A patrol robot looks ahead at shin height with a small laser scanner, which needs a firm seat between two upright frame posts.
- The posts are 30 mm square mild steel tube, with 120 mm clear between them. Datum: the point midway between their centres, forward positive.
- The scanner weighs 0.13 kg. Its base is 50 x 50 mm, centred 12 mm forward of the datum, with two M4 threads 10 mm deep, 18 mm to each side of the middle.
- The seat is level, and its screws are put in from below.
- The body's skin stands 43 mm forward of the datum.
- Road shocks reach 10 g. Spray gets in from below.
- 60 a year.

At 10 g the scanner pulls with only 13 N, so stiffness and easy making decide. A flat plate of S235, laser-cut and welded between the posts, does the job without a bend or a bracket.

It is 120 mm wide, to fill the gap, and 50 mm deep, like the scanner's base. It runs from 14 mm behind the datum to 36 mm in front, which leaves 7 mm to the skin. Each end lies against the flat of its post for 22 mm, enough for a short fillet weld.

At 3 mm thick, the bending stress is 13 N × 120 / 4 / 75 mm³, about 5 MPa. Two 4.5 mm holes give the M4 screws a little play for aiming the scanner. Paint keeps the spray off.

CAD program (FreeCAD, mm):

```python
"""Scanner shelf. The datum between the posts lies at x = 0, y = -440; forward is -y, and the underside is z = 0."""

import FreeCAD as App
import Part
from FreeCAD import Vector

CLEAR = {3: 3.4, 4: 4.5, 5: 5.5, 6: 6.6, 8: 9, 10: 11}
TUBE = 30
TRAY_T = 3
STAY_X = 75
SCANNER_Y = -452
SIDES = (1, -1)


def plate(points, thickness, radius, *holes):
    """A flat piece with rounded corners; holes: (diameter, places)."""
    corners = [Vector(x, y, 0) for x, y in points]
    outline = Part.makePolygon(corners + corners[:1])
    flat = Part.Face(outline).extrude(Vector(0, 0, thickness))
    if radius:
        flat = flat.makeFillet(radius, [e for e in flat.Edges if e.BoundBox.ZLength > thickness / 2])
    for d, places in holes:
        for x, y in places:
            flat = flat.cut(Part.makeCylinder(d / 2, thickness, Vector(x, y, 0)))
    return flat


def both_sides(*points):
    return [*points, *((-x, y) for x, y in reversed(points))]


SCANNER_SCREWS = [(s * 18, SCANNER_Y) for s in SIDES]

half = STAY_X - TUBE / 2

result = plate(both_sides((half, SCANNER_Y - 24), (half, SCANNER_Y + 26)), TRAY_T, 2, (CLEAR[4], SCANNER_SCREWS))
Part.show(result)
```
